Inside a gimbal motor's housing, this part holds the rear shaft bearing and gives the driver board its seat. Depths are from the housing's back face. The housing has a 26 mm bore that ends in a shoulder at 12 mm, where the windings begin. The bearing, 10 x 19 x 5 mm, must lie from 6.5 to 11.5 mm, and a spring presses its inner ring forward, away from the back, with 24 N. The board is a 25.8 mm disc whose front face belongs at 3 mm. Between board and bearing the shaft carries a magnet and a retaining ring that sweep 16.2 mm across. Three winding leads, 0.6 mm thick, pass 11.2 mm off the axis, at 240, 270 and 300 degrees. Four go into each gimbal, 600 a year.

What matters is that the bearing runs true to the housing's bore, so the outside and the bearing seat are turned in one chucking. 7075-T6 expands with the housing, which is also aluminium.

The outside is 25.96 mm, a sliding fit with 0.04 mm for retaining compound. The front face stops on the shoulder. The seat is 19.03 mm, and ahead of it a 0.5 mm lip with a 17 mm bore takes the spring's 24 N.

Toward the back the part becomes a thin skirt with a 24.2 mm bore. It clears the magnet and retaining ring, and its edge at 3 mm is the board's seat, so no separate spacer is needed.

Three 1.2 mm holes lead the windings through the thick part beside the bearing. They are drilled in a jig, because they must line up with the board's pads.

The model, in CadQuery:

```python
"""End shield."""

import math
import cadquery as cq

END_SHIELD_OUT = [(25.96, 3), (25.96, 11.8), (25.56, 12)]
END_SHIELD_IN = [(24.2, 3), (24.2, 6.2), (19.63, 6.2), (19.03, 6.5), (19.03, 11.5), (17, 11.5), (17, 12)]
WINDING_R, WINDING_ANGLES, WINDING_HOLE = 11.2, (240, 270, 300), 1.2
BEARING_W = 5


def polar(r, angle):
    return r * math.cos(math.radians(angle)), r * math.sin(math.radians(angle))


def profile(outside, inside):
    """The half section of a round piece, from diameters and lengths."""
    points = [(d / 2, z) for d, z in [*outside, *inside[::-1]]]
    return cq.Workplane("XZ").polyline(points).close()


WINDING_HOLES = [polar(WINDING_R, angle) for angle in WINDING_ANGLES]

shield = (
    profile(END_SHIELD_OUT, END_SHIELD_IN)
    .revolve(360, (0, 0, 0), (0, 1, 0))
    .copyWorkplane(cq.Workplane("XY", origin=(0, 0, END_SHIELD_OUT[-1][1])))
    .pushPoints(WINDING_HOLES)
    .hole(WINDING_HOLE, BEARING_W + 1)
)

result = shield
```
